A suction pool cleaner needs a broad skirt round its foot, to hold it to floors and walls by the slight suction beneath while it moves in short steps. Measured up from the floor, the foot offers a round neck of 102 mm between a 117 mm sole, whose top is at 11.2 mm, and two lugs with undersides at 17 mm; the skirt must turn freely there in gritty water and be fitted by hand. It has to hold 2 N of underwater weight on a wall, follow curved floors without scratching vinyl, and let 3.8 m³/h of water and 7 mm debris in toward the sole. The cleaner may be 550 mm wide, and 60,000 are built a year.

Holding 2 N on a wall at a friction of 0.3 takes 6.7 N. Over petals 451 mm across, 0.15 m² once the notches between them are taken off, that is only 45 Pa, so size does the work and the web can be a soft 2 mm. TPU bends with the floor, and lets the 104 mm bore stretch 12.5% over the sole. The bore leaves 2 mm of play for grit, and the 4 mm hub has 1.8 mm of height to spare.

The web is a shallow cone that lies flat only at its rim. Four holes in each of ten sectors, 3,020 mm² in all, let water in; the 14 mm ones open where the disc stands 7.6 mm off the floor, so debris can move inward. Ten pointed fins curl up to 26 mm at a span of 480 mm, so a wall meets an upturned edge.

It is injection moulded in a straight pull. Each upright fin is cored by a 2 mm slot, which keeps its walls near the web's thickness. The central gate is cut out afterwards.

The model, in CadQuery:

```python
"""Disc."""

import math
import cadquery as cq

DRAFT = 1
SLOPE = math.tan(math.radians(DRAFT))
SECTORS, SECTOR_START = 10, -29.5
DISC_SPAN = 480
DISC_WEB = 2
DISC_LAND = 221  # from this radius out the petals lie flat on the floor
DISC_BORE = 104  # turns on the foot's neck with 2 mm of play for grit
DISC_HUB = (64, 11.5, 15.5)  # radius, underside, top
DISC_CROWN = [(64, 15.3), (123, 8.3), (226, 2)]  # radius, height of the top
DISC_HOLES = [(112, 0, 14), (85, -29.5, 9.5), (170, -20, 7), (156, -74, 7)]  # x, y, diameter
PETAL = [(200, 45), (217, 26), (225.3, 6), (224.3, -22.5), (213, -39), (198, -56)]
FIN_ARCS = [[(122, -7.5), (175, -4.5), (236, -25.5)], [(122, -1), (175, 3.5), (237, -13.5)], [(122, 6), (175, 12), (238, -2.5)]]
FIN_WIDTH, FIN_SLOT = 5.6, 2
FIN_START, FIN_KNEE, FIN_END, FIN_ROOT = (128, 7.8), (139, 13), (234, 14), (224.5, 1.2)  # radius, height
RIDGE = [(96, -38, 8, -0.5), (116, -39.5, 12, 0.7), (140, -44.5, 14, 1.1), (163, -53, 14.5, 1.2), (178, -61, 13, 1.1), (188, -68, 11, 0.9)]  # x, y, half width, height
TALON_ARCS = [[(179, -36.5), (203, -62), (215, -113)], [(170, -68), (192, -85), (214.5, -113)]]
TALON_RIB = 2.4
TALON_UNDER = [(186, 3.3), (206, 2.1), (223, 12.2), (DISC_SPAN / 2, 23.5)]  # radius, height
TALON_FLOOR = [(186, 3.9), (200, 5), (220, 13), (DISC_SPAN / 2, 25.6)]
TALON_CREST = [(186, 4.1), (206, 10.5), (224, 18), (DISC_SPAN / 2, 26.3)]


def outline(points, angle=360):
    """A closed outline of (radius, height) points, revolved about Z."""
    return cq.Workplane("XZ").polyline(points).close().revolve(angle, (0, 0), (0, 1))


def talon_section(top, lift=0):
    """The section between the pointed fin's underside and a curve above it, revolved."""
    under = [(r, z + lift) for r, z in TALON_UNDER]
    return (
        cq.Workplane("XZ")
        .moveTo(*top[0])
        .lineTo(*under[0])
        .lineTo(*under[1])
        .spline(under[2:], includeCurrent=True)
        .lineTo(*top[-1])
        .spline(top[-2::-1], includeCurrent=True)
        .close()
        .revolve(360, (0, 0), (0, 1))
    )


def arc_wall(points, width, height):
    """A drafted wall along an arc, as wide as given at that height."""
    arc = cq.Edge.makeThreePointArc(*(cq.Vector(*p) for p in points))
    start, centre, radius = cq.Vector(*points[0]), arc.arcCenter(), arc.radius()
    foot, top = width / 2 + (height + 1) * SLOPE, width / 2 - 2 * SLOPE
    across = cq.Plane(start, (start - centre).normalized(), (start - centre).cross(cq.Vector(0, 0, 1)))
    return (
        cq.Workplane(across)
        .polyline([(-foot, -1), (foot, -1), (top, height + 2), (-top, height + 2)])
        .close()
        .revolve(math.degrees(arc.Length() / radius), (-radius, 0), (-radius, -1))
    )


def crown(radius):
    """Height of the disc's top face."""
    (r0, z0), (r1, z1) = next(pair for pair in zip(DISC_CROWN, DISC_CROWN[1:]) if radius <= pair[1][0])
    return z0 + (z1 - z0) * (radius - r0) / (r1 - r0)


def fin_envelope(inset):
    """What the three fins fill, or with an inset their slots: a ramp, a flat top and an end that leans out."""
    start, knee, end = (FIN_START[0] + 2 * inset, FIN_START[1] - inset / 4), (FIN_KNEE[0] + inset / 2, FIN_KNEE[1] - inset), (FIN_END[0], FIN_END[1] - inset)
    if inset:
        return outline([(start[0] - 8, 2), start, knee, (end[0] + 1, end[1]), (end[0] + 1, -0.5), (start[0] - 8, -0.5)])
    return outline([start, knee, end, FIN_ROOT, (start[0] + 5, crown(start[0] + 5) - 1)])


def disc_fins(inset=0):
    fins = cq.Workplane()
    for points in FIN_ARCS:
        fins = fins.union(arc_wall(points, FIN_WIDTH - 2 * inset, FIN_END[1]))
    return fins.intersect(fin_envelope(inset))


def disc_ridge(drop, depth):
    """The low ridge between two petals; dropped by the web's thickness, it is the channel beneath."""
    spots = [cq.Vector(x, y, 0) for x, y, _, _ in RIDGE]
    params = [0.0]  # chord length up to each spot
    for p, q in zip(spots, spots[1:]):
        params.append(params[-1] + (q - p).Length)
    way = cq.Edge.makeSpline(spots, parameters=params)
    sink = cq.Vector(0, 0, depth)
    sections = []
    for spot, param, (_, _, half, high) in zip(spots, params, RIDGE):
        side = way.tangentAt(param, mode="parameter").cross(cq.Vector(0, 0, 1)) * half
        left, middle, right = (p + cq.Vector(0, 0, crown(p.Length) - drop) for p in (spot - side, spot, spot + side))
        sections.append(cq.Wire.assembleEdges([
            cq.Edge.makeThreePointArc(left - sink, middle + cq.Vector(0, 0, high), right - sink),
            cq.Edge.makeThreePointArc(right - sink, middle - sink - cq.Vector(0, 0, 0.3), left - sink),
        ]))
    return cq.Workplane(obj=cq.Solid.makeLoft(sections))


def disc_talon():
    """A pointed fin: a tongue that curls up, with a rib along each edge."""
    outer, inner = TALON_ARCS
    height = TALON_CREST[-1][1]
    ribs = (
        arc_wall(outer, TALON_RIB, height)
        .union(arc_wall(inner, TALON_RIB, height))
        .intersect(talon_section(TALON_CREST))
    )
    return (
        cq.Workplane()
        .moveTo(*outer[0])
        .threePointArc(outer[1], outer[2])
        .lineTo(*inner[2])
        .threePointArc(inner[1], inner[0])
        .close()
        .extrude(height)
        .intersect(talon_section(TALON_FLOOR, 0.3))
        .union(ribs)
    )


def turned(point, angle):
    """A point turned about the origin."""
    c, s = math.cos(math.radians(angle)), math.sin(math.radians(angle))
    return (point[0] * c - point[1] * s, point[0] * s + point[1] * c)


def disc_sector():
    """One tenth of the disc: a petal with its three hollow fins, a ridge that ends in a pointed fin, and four holes."""
    hub_r, hub_under, hub_top = DISC_HUB
    bore, pitch = DISC_BORE / 2, 360 / SECTORS
    petals = cq.Workplane().moveTo(*PETAL[0])
    for k in range(SECTORS):
        b, c, d, e, f = (turned(p, -k * pitch) for p in PETAL[1:])
        petals = (
            petals.threePointArc(b, c)
            .radiusArc(d, math.hypot(*c))
            .threePointArc(e, f)
            .lineTo(*turned(PETAL[0], -(k + 1) * pitch))
        )
    petals = petals.close().extrude(hub_top + 1)

    under = [(r, z - DISC_WEB) for r, z in reversed(DISC_CROWN)]
    web = [(bore + 0.6, hub_top), *DISC_CROWN, under[0], (DISC_LAND, 0), *under[1:], (hub_r - 4, hub_under), (bore + 0.1, hub_under), (bore, hub_top - 0.6)]
    sector = outline(web, pitch).rotate((0, 0, 0), (0, 0, 1), SECTOR_START).intersect(petals)
    for x, y, d in DISC_HOLES:
        sector = sector.cut(cq.Workplane().moveTo(x, y).circle(d / 2).extrude(hub_top))
    return (
        sector.union(disc_ridge(0, 0.9))
        .union(disc_fins())
        .cut(disc_ridge(DISC_WEB, 0.9))
        .cut(disc_fins((FIN_WIDTH - FIN_SLOT) / 2))
        .union(disc_talon())
    )


sector = disc_sector()
disc = cq.Workplane()
for k in range(SECTORS):
    disc = disc.union(sector.rotate((0, 0, 0), (0, 0, 1), k * 360 / SECTORS), clean=False)

result = disc
```
